Four C cells keep a robot's position sensors alive when the power is off. They are changed every so often through an opening in the iron base, and should come out together with whatever closes it.

- Datum: centre of the opening, which is 64 × 140 mm in a flat face of 92 × 168 mm.
- Six M5 threads in that face, at 39 mm either side and at −77, 0 and 77 mm along it.
- A 1.2 mm rubber gasket lies on the face.
- The cell holder has a 2 mm foot with two M3 holes 126 mm apart. Loaded, it weighs 0.3 kg.
- IP67, hosed down, knocked by feet and trolleys.
- 500 a year.

A flat plate does the whole job. It is laser-cut from 4.76 mm S235 to 92 × 168 mm, the size of the face, so no edge stands out to be caught. It is painted like the base.

The thickness serves two ends. The plate stays flat between screws 77 mm apart and presses the gasket evenly. It also gives the holder's M3 screws a real thread: an M3×6 through the 2 mm foot leaves 4 mm of engagement and stays 0.8 mm below the outer face. The cells thus hang on the lid and come out with it, with no loose bracket.

The price is that the two M3 threads go right through the plate. They are closed with sealant, and whoever changes the holder must renew it. Six 5.5 mm holes take the M5 screws. Cut edges that hands meet are broken by 0.3 mm.

CAD program (CadQuery, mm):

```python
"""Battery lid."""

import cadquery as cq

CLEARANCE = {3: 3.4, 4: 4.5, 5: 5.5, 6: 6.6, 8: 9, 10: 11, 16: 18}
PLATE_T = 4.76
BATTERY_LID = (92, 168)


def grid(xs, ys, centre=(0, 0)):
    return [(centre[0] + x, centre[1] + y) for x in xs for y in ys]


HOLDER_SCREWS = grid([0], (-63, 63))
BATTERY_SCREWS = grid((-39, 39), (-77, 0, 77))

result = (
    cq.Workplane("XY")
    .rect(*BATTERY_LID)
    .extrude(PLATE_T)
    .edges("|Z")
    .fillet(7)
    .faces(">Z")
    .workplane(origin=(0, 0, PLATE_T))
    .pushPoints(BATTERY_SCREWS)
    .hole(CLEARANCE[5])
    .pushPoints(HOLDER_SCREWS)
    .hole(3)
)
```
